- This shaft turns a small part under a glue nozzle, at up to 60 rpm and 1.1 N m, leaning up to 63° from upright.
- Datum: the front face of its bearing pair; plus is toward the part.
- Bearings: bore 15, from −18 to 0. The front inner ring is 23.5 mm across; the outer ring must not be touched. A plate with a 26 mm hole surrounds the shaft from 0 to +10.
- Locknut M15 × 1, from −23 to −18, clamps the inner rings.
- Belt pulley: bore 12, from −39 to −24, with an M3 set screw at −36.
- Sensor disc: bore 16, from +16 to +17, held against the hub's rear face.
- Hub: bore 15, from +17 to +35, with an M5 set screw at +26 on the same side as the pulley's.
- A plastic flange with a 15 mm bore starts at +35 and must be centred too. Another spigot fills that bore from +43.
- Carried load: 0.8 kg, 65 mm ahead of the disc.
- Glue drips and wiping; 60 a year.

Everything sits on one axis, so the spindle is turned from bar. Stainless 303 cuts freely and needs no plating, which would change the fits.

A 20 mm collar from 0 to +16 does two jobs. Its rear face takes the bearings' clamping force on the inner ring only, and its front face sets the height of disc and hub. It clears the plate's hole by 3 mm all round.

Behind the bearings the 15 mm seat runs on as the locknut's thread, then steps down to 11.97 mm, so that bearings and nut pass over the tail. The nose is 14.97 mm, for a sliding fit in the hub, and ends at +40. That centres the flange over 5 mm and stays 3 mm short of the next spigot.

Two milled flats take the set screws, so burrs can't jam pulley or hub.

Bending at the front bearing (0.8 × 9.81 × 81 = 640 N mm) and the torque each stay under 5 MPa.

The model, in build123d:

```python
"""Spindle. z = 0 is the rear end of the tail, and plus is toward the part; the datum, the bearings' front face, lies at z = 39.
The constants that end in _Z count from a point 17 mm behind the tail."""

from build123d import *

FLAG_T = 1
FLAT = 0.5
HOUSING_Z = (-59, 54)
SPIN_PULLEY_Z = 17
SPIGOT = 2
SPINDLE_D = 15
SPINDLE_TAIL_D = 12
SPINDLE_COLLAR = 20
SPINDLE_BEARING_W = 9
SPINDLE_BEARING_Z = HOUSING_Z[1] + SPIGOT - 2 * SPINDLE_BEARING_W
HUB_Z = 73
HUB_L = 18
FLANGE_Z = HUB_Z + HUB_L
LEAD_IN = 0.5
SLIP = 0.03
ADD, CUT = Mode.ADD, Mode.SUBTRACT


def across(width, middle=0):
    return middle - width / 2, middle + width / 2


def outline(corners, plane):
    """A sketch through corners (u, v) or (u, v, fillet radius)."""
    with BuildSketch(plane) as sketch:
        Polygon(*[p[:2] for p in corners], align=None)
        for u, v, radius in (p for p in corners if len(p) == 3):
            fillet(sketch.vertices().sort_by_distance((u, v, 0))[0], radius)
    return sketch.sketch


def turned(corners, mode=ADD):
    """Revolves an outline of (diameter, z) about z."""
    revolve(outline([(p[0] / 2, *p[1:]) for p in corners], Plane.XZ), Axis.Z, mode=mode)


def block(xs, ys, zs, mode=ADD):
    with Locations(tuple(sum(span) / 2 for span in (xs, ys, zs))):
        Box(*(abs(b - a) for a, b in (xs, ys, zs)), mode=mode)


SPINDLE_THREAD = (15, SPINDLE_BEARING_Z - SPIN_PULLEY_Z + 2)  # M15 x 1 for the KM2 locknut

collar, top = (HOUSING_Z[1] + SPIGOT - SPIN_PULLEY_Z, HUB_Z - FLAG_T - SPIN_PULLEY_Z), FLANGE_Z + 5 - SPIN_PULLEY_Z
tail, nose, step = SPINDLE_TAIL_D - SLIP, SPINDLE_D - SLIP, SPINDLE_THREAD[0]
with BuildPart() as spindle:
    turned([(0, 0), (tail - 1, 0), (tail, LEAD_IN), (tail, step), (SPINDLE_D - 1.6, step), (SPINDLE_D, step + 0.8), (SPINDLE_D, collar[0]), (SPINDLE_COLLAR, collar[0]),
            (SPINDLE_COLLAR, collar[1]), (nose, collar[1]), (nose, top - LEAD_IN), (nose - 1, top), (0, top)])
    block(across(SPINDLE_D), (-SPINDLE_D, FLAT - SPINDLE_TAIL_D / 2), (0, 8), CUT)  # flats for the two set screws
    block(across(SPINDLE_D), (-SPINDLE_D, 2 * FLAT - SPINDLE_D / 2), across(11, HUB_Z + HUB_L / 2 - SPIN_PULLEY_Z), CUT)

result = spindle.part
```
